Behind a machine's beam, a plastic drag chain 58 mm wide and 26 mm high rolls out and back with a fast head. Its lower run needs something to lie in. Take as datum the beam's rear face at mid-height, midway between two M5 threads that the beam offers, 200 mm to each side and 18 mm below mid-height.

The chain's centre line runs 38 mm behind the face, with its underside 77 mm below mid-height. Its fixed end is held by two M5 screws, 12 mm to each side of the centre line, 158 mm from the datum toward the machine's middle. The straight run reaches up to 268 mm the other way, and the chain can carry its last 50 mm itself. Chain and cables weigh a few kilograms. There is one on each half of the machine, in mirrored positions, so 120 a year.

A tray bent from 3 mm 5052 sheet does the whole job: a back 74 mm high against the beam, a floor, and a lip 30 mm high. The lip is taller than the chain and keeps it from walking off sideways. Inside, the tray is 66 mm wide, which leaves 6 mm between chain and back and 2 mm at the lip.

It is 460 mm long, 230 mm to each side of the datum, so the anchor lies well inside. With the head right out, the last 38 mm of the straight run stand free past the end, which the chain can carry. Two 6.6 mm holes in the back take the M5 screws with some play for a welded beam.

The anchor's holes are sized for pressed-in M5 nuts, since 3 mm of aluminium holds too little thread. They are repeated at both ends, so one piece fits either half of the machine.

CAD program (FreeCAD, mm):

```python
"""Chain trough. The brief's datum lies at x = 0, y = 68, z = 1010; y runs backward from the beam, and z up."""

import FreeCAD as App
import Part
from FreeCAD import Vector

CLINCH_NUTS = {4: (5.4, 7.9), 5: (6.4, 8.7)}  # self-clinching nuts: hole, body
PANEL_HOLE = 6.6  # for an M5 screw, with play for the welded beam


def grid(us, vs):
    return [(u, v) for u in us for v in vs]


def both(size, middle=0):
    return (middle - size, middle + size)


HEAD_RISER = (350, 106)
CHAIN_SCREW = 12
TROUGH_Y = (68, 140)
TROUGH_Z = 930
TROUGH_X = (300, 760)
HEAD_CHAIN_Y = HEAD_RISER[1]
SHELF_T = 3

TROUGH_SCREWS, CHAIN_ANCHOR = grid(both(200), [TROUGH_Z + 62]), 372
TROUGH_NUTS = grid(both(sum(TROUGH_X) / 2 - CHAIN_ANCHOR), both(CHAIN_SCREW, HEAD_CHAIN_Y))


def fillet_bends(shape, level, radius):
    """Round the long edges that lie at the height level."""
    edges = [
        e for e in shape.Edges
        if abs(e.CenterOfMass.x) < 0.01 and abs(e.CenterOfMass.z - level) < 0.01
    ]
    return shape.makeFillet(radius, edges)


def make_chain_trough():
    (y0, y1), z, t = TROUGH_Y, TROUGH_Z, SHELF_T
    x0, x1 = both((TROUGH_X[1] - TROUGH_X[0]) / 2)
    corners = [
        (y0, z + 74), (y0, z), (y1, z), (y1, z + 30),
        (y1 - t, z + 30), (y1 - t, z + t), (y0 + t, z + t), (y0 + t, z + 74),
    ]
    outline = Part.makePolygon([Vector(x0, y, h) for y, h in corners + corners[:1]])
    trough = Part.Face(outline).extrude(Vector(x1 - x0, 0, 0))
    trough = fillet_bends(trough, z, 2 * t)
    trough = fillet_bends(trough, z + t, t)

    holes = [
        Part.makeCylinder(PANEL_HOLE / 2, t + 2, Vector(x, y0 - 1, h), Vector(0, 1, 0))
        for x, h in TROUGH_SCREWS
    ]
    holes += [
        Part.makeCylinder(CLINCH_NUTS[5][0] / 2, t + 2, Vector(x, y, z - 1))
        for x, y in TROUGH_NUTS
    ]
    return trough.cut(holes)


result = make_chain_trough()
Part.show(result)
```
